In a pipe crawler, a train of gears along each side makes three wheel axles turn together. This part sits on each axle; 900 are needed a year.

Distances run outward from the pocket floor.

- Axle: 12 mm, with a 4 mm key standing 2 mm proud from 0.2 to 5.2 mm; on two of the six axles a longer key with a round end, whose straight flank stops at 3.2 mm. A 15 mm collar on the axle begins at 5.4 mm.
- Inboard neighbour at 0: on some axles a ball bearing, whose turning inner ring is 14.9 mm across and whose fixed outer ring starts at 15.3 mm; on the two front axles a bronze thrust washer 20 mm across, against which this part turns; on the two driven axles the hub of a bevel wheel, 22 mm across, which turns with the axle.
- Mating idlers: 45 teeth, module 1, 20 degrees, 45 mm away, toothed from 0.4 to 5.4 mm. Both must turn at the same speed.
- Pocket: 48.4 mm across.
- Torque: up to 4.4 N m either way, at about 33 rpm, greased and dry.

Equal speed at 45 mm centres with module 1 means 45 teeth, and a 47 mm tip circle that clears the pocket by 0.7 mm. The teeth are 5 mm wide, matching the idlers.

The whole torque can pass one mesh: 4.4 N m at 22.5 mm is 196 N. On the shortest key flank it is 733 N over 3.2 × 2 mm, or 115 MPa. I choose 42CrMo4, turned, broached and hobbed, then hardened to about 40 HRC and ground in the bore so that the gear runs true.

A boss only 0.4 mm high and 14.8 mm across faces inboard. Where a bearing lies there, it touches the inner ring and stays off the outer one; on the front axles it runs on the thrust washer, and on the driven axles it sits against the bevel wheel's hub. The other face rests on the axle's collar. The keyway runs right through, 0.1 mm deeper than the key, so one broach pass makes it.

The model, in build123d:

```python
"""Axle gear. z runs outward along the axle; the pocket floor is at z = 28.3."""

from math import acos, cos, degrees, hypot, pi, radians, sin, tan
from build123d import *

SIDES = (1, -1)  # the two flanks of a tooth gap
LEFT = (1, 0, 0)
UP = (0, 0, 1)
CUT = Mode.SUBTRACT


def polar(r, angle, centre=(0, 0)):
    return centre[0] + r * cos(radians(angle)), centre[1] + r * sin(radians(angle))


def contour(*corners):
    """The (r, z) outline of a turned piece; a third number chamfers that corner."""
    points = []
    for k, (r, z, *edge) in enumerate(corners):
        for other in (corners[k - 1], corners[(k + 1) % len(corners)]) if edge else ():
            share = edge[0] / hypot(other[0] - r, other[1] - z)
            points.append((r + (other[0] - r) * share, z + (other[1] - z) * share))
        if not edge:
            points.append((r, z))
    return points


KEY_W, KEY_SUNK = 4, 2  # 4 mm parallel keys, half sunk
POCKET_X = 28.3
GEAR_TEETH = 45
GEAR_X = 28.7
COLLAR_X = 33.7
AXLE_R = 6
AXLE_GEAR = contour((AXLE_R, POCKET_X, 0.3), (7.4, POCKET_X), (7.4, GEAR_X), (GEAR_TEETH / 2 + 1, GEAR_X), (GEAR_TEETH / 2 + 1, COLLAR_X), (AXLE_R, COLLAR_X, 0.3))


def turn(outline):
    with BuildSketch(Plane.XZ) as half:
        Polygon(*outline, align=None)
    revolve(half.sketch, Axis.Z)


def along_x(sketch, start, end, mode=Mode.ADD):
    """Extrudes a sketch in (y, z)."""
    extrude(Plane.YZ.offset(start) * sketch, end - start, dir=LEFT, mode=mode)


def panel(half_width, start, end, radius=0, middle=0):
    """A rectangle from start to end along its second axis."""
    with BuildSketch() as shape:
        with Locations((middle, (start + end) / 2)):
            Rectangle(2 * half_width, end - start)
        if radius:
            fillet(shape.vertices(), radius)
    return shape.sketch


def flank(module, teeth, radius):
    """Half the angle of an involute tooth at that radius: 20 degrees, thinned by 0.05 modules for backlash."""
    base = module * teeth / 2 * cos(radians(20))
    involute = lambda a: tan(a) - a
    return degrees((pi / 2 - 0.05) / teeth + involute(radians(20)) - involute(acos(min(base / radius, 1))))


def tooth_gap(module, teeth):
    """The gap between two teeth, centred on the first axis."""
    radii = [module * (teeth / 2 + h) for h in (-1.25, -0.8, -0.4, 0, 0.6, 1.25)]
    with BuildSketch() as gap:
        with BuildLine():
            flanks = [Spline(*[polar(r, s * (180 / teeth - flank(module, teeth, r))) for r in radii]) for s in SIDES]
            for end in (0, 1):
                Line(flanks[0] @ end, flanks[1] @ end)
        make_face()
    return gap.sketch


def spur_gear(blank, module, teeth):
    """A tooth stands on +x."""
    with BuildPart() as gear:
        turn(blank)
        with BuildSketch():
            with PolarLocations(0, teeth, 180 / teeth):
                add(tooth_gap(module, teeth))
        extrude(amount=max(z for r, z in blank), dir=UP, mode=CUT)
    return gear.part


with BuildPart() as gear:
    add(spur_gear(AXLE_GEAR, 1, GEAR_TEETH))
    along_x(panel(KEY_W / 2, POCKET_X, COLLAR_X), 0, AXLE_R + KEY_W - KEY_SUNK + 0.1, CUT)

result = gear.part
```
